An outer bay of a flat-pack wardrobe needs a rear panel that closes it and holds the frame square, so that the gaps between its doors stay even. The same part should serve the left and the right bay.
- The bay is 476 mm wide. Uprights 16 mm thick bound it: the cabinet's side, whose outer face is seen, and a partition whose rear edge is shared with the next panel.
- Floor board: 65 to 81 mm above the floor. Top: 1975 to 2000 mm.
- A wall screw with a 15 mm washer sits behind the panel at a height of 1938 mm, 3.25 mm from the bay's middle toward the cabinet's side. The buyer drills the wall (8 mm) and drives the screw from inside the bay.
- The floor is mopped.
- 4,000 a year.

A thin sheet is stiff in its own plane, which is all that keeping a frame square asks. I use 3 mm MDF, 497.5 × 1930 mm, stack-sawn and nailed to the frame's rear edges.

The width comes from the edges it lies on. It covers 7.5 mm of the shared partition, which leaves 1 mm between the panels, and 14 mm of the side, so that it ends 2 mm short of the face that is seen. In height it covers the whole edge of the floor board and 20 mm of the top's. Its lower edge is 65 mm above the floor, away from the mop.

One window, 25 mm across, lets drill, washer and screwdriver through. It lies on the panel's own middle, 1873 mm up, so the same panel fits either bay.

The part in FreeCAD (millimetres):

```python
"""Outer back. z = 0 is its lower edge, 65 mm above the floor."""

import FreeCAD as App
import Part
from FreeCAD import Vector

HEIGHT = 2000
T = 16
THIN = 3
BAY = 476
PLINTH_H = 65
BACK_H, BACK_GAP, BACK_LAP = 1930, 1, 14
ANCHOR_DOWN = 62
WINDOW = (25, THIN)

width = BAY + (T - BACK_GAP) / 2 + BACK_LAP

back = Part.makeBox(width, THIN, BACK_H, Vector(-width / 2, 0, 0))
window = Part.makeCylinder(
    WINDOW[0] / 2,
    WINDOW[1],
    Vector(0, 0, HEIGHT - ANCHOR_DOWN - PLINTH_H),
    Vector(0, 1, 0),
)
back = back.cut(window)

result = back
Part.show(result)
```
